We need the flexible web of a hinge between a small crank plate and its link, in a hand-held joystick. There is no room for a pin, and play isn't allowed.

Datum: the hinge line, with the plate at negative x and the link at positive x.

- Both are 11.1 mm wide sandwiches of two skins, with 0.075 mm between the skins for the web and its adhesive.
- At 90°, each one's edge stands 0.8 mm from the line, which is where their middle planes meet.
- Two 1.45 mm pins pass through the plate, in 1.5 mm holes, at x = -1.9, 4.3 mm either side of the middle.

The hinge works from 5° (nearly flat) to 142°, and stands at 90° in the middle of the joystick's working range. There it should exert no moment; away from it, it should spring back. When the handle is pulled off, the link tugs with about 1.4 N. Use is indoors; 300 a year.

A web this short has to be thin, or folding would crease it. I take 0.05 mm PET film, which leaves 0.025 mm for adhesive between the skins. It is laser-cut as a band and set hot at 90°, so that it rests without moment there.

With a bend radius of 0.8 mm the free arc is 1.26 mm long. Folding to 5° turns it by 1.49 rad, which strains the surface by 0.025 × 1.49 / 1.26 = 3 %. That is near what PET springs back from, so a thicker film is ruled out.

The band keeps the full 11.1 mm of width. The 1.4 N tug gives 1.4 / (11.1 × 0.05) = 2.5 MPa, but it also sharpens the bend, which needs a test. The film is bonded 1.2 mm into the plate and 1.6 mm into the link. The two pin holes cut round notches in its plate edge and leave 0.35 mm of bonded film in front of them.

The model, in CadQuery:

```python
"""Crank film."""

import math
import cadquery as cq

SKIN = 0.2
THICK_FILM = 0.05
CORE = 0.075  # between the skins: the film, with sheet adhesive on each side
BOND = 0.025  # under a laminate; on the other sheets the dry adhesive is cut with them and counts with their thickness
LAMINATE = 2 * SKIN + CORE
SOLE, SHOE = 0.3, 0.05
BOTTOM_T = 0.1
BOARD_T = 0.5
TAPE = 0.05
COIL_COVER_T = 0.05
Z_BOARD = BOTTOM_T + TAPE  # the board lies against the coil cover, so that its tolerance goes into the pliant sheet below and leaves the tracks flat
Z_COIL_COVER = Z_BOARD + BOARD_T
Z_FLOOR = Z_COIL_COVER + COIL_COVER_T
CRANK_L, LINK_L = 7.2, 8.7  # the link stands at 67 degrees at most, so the slider jams only above a friction of 0.4; its liners give 0.1
ARM_ANGLE = 46
CRANK_GAP = 1.6
ROOT_LAP, LEAF_LAP = 1.2, 1.6  # a laminate's one sheet of film is left as a band across each hinge, bonded this far into both links; between the bands adhesive joins the skins
DRIVE_W = 11.1
MAGNET_T = 1.5
PIN_PITCH = 8.6
ARM_PIN_D = 1.5
ARM_PIN_AT = 5.3
BLOCK = SHOE + MAGNET_T  # the folded arms lie on the sliders' magnets
Z_DRIVE = Z_FLOOR + SHOE + SOLE + BOND + LAMINATE / 2
Z_SHOULDER = Z_FLOOR + BLOCK + BOND + LAMINATE / 2
DROP = LAMINATE + BOND  # from the arm to its drive plate


def slider_crank(arm_angle):
    """The link's slope at this angle of the lower arm. Folded, the link still slopes, so the slider never turns back."""
    c, s = math.cos(math.radians(arm_angle)), math.sin(math.radians(arm_angle))
    return math.degrees(math.asin((Z_SHOULDER + CRANK_L * s - DROP * c - Z_DRIVE) / LINK_L))


LINK_ANGLE = slider_crank(ARM_ANGLE)
ARM_HOLES = [(ARM_PIN_AT, side * PIN_PITCH / 2, ARM_PIN_D) for side in (1, -1)]
CRANK_FILM = dict(thickness=THICK_FILM, width=DRIVE_W, gap=CRANK_GAP, angle=ARM_ANGLE + LINK_ANGLE, holes=[(-CRANK_L + x, y, diameter) for x, y, diameter in ARM_HOLES])


def hinge_film(thickness, width, gap, angle, holes=()):
    """A film as it bends in its gap: the root lies along -x, the leaf is turned up by the angle."""
    c, s = math.cos(math.radians(angle)), math.sin(math.radians(angle))
    root, leaf = -gap / 2 - ROOT_LAP, gap / 2 + LEAF_LAP
    path = (
        cq.Workplane("XZ")
        .moveTo(root, 0)
        .lineTo(-gap / 2, 0)
        .tangentArcPoint((gap / 2 * c, gap / 2 * s), relative=False)
        .lineTo(leaf * c, leaf * s)
    )
    film = cq.Workplane("YZ", origin=(root, 0, 0)).rect(width, thickness).sweep(path)
    for x, y, diameter in holes:
        film = film.cut(cq.Workplane("XY").center(x, y).circle(diameter / 2).extrude(thickness, both=True))
    return film


result = hinge_film(**CRANK_FILM)
```
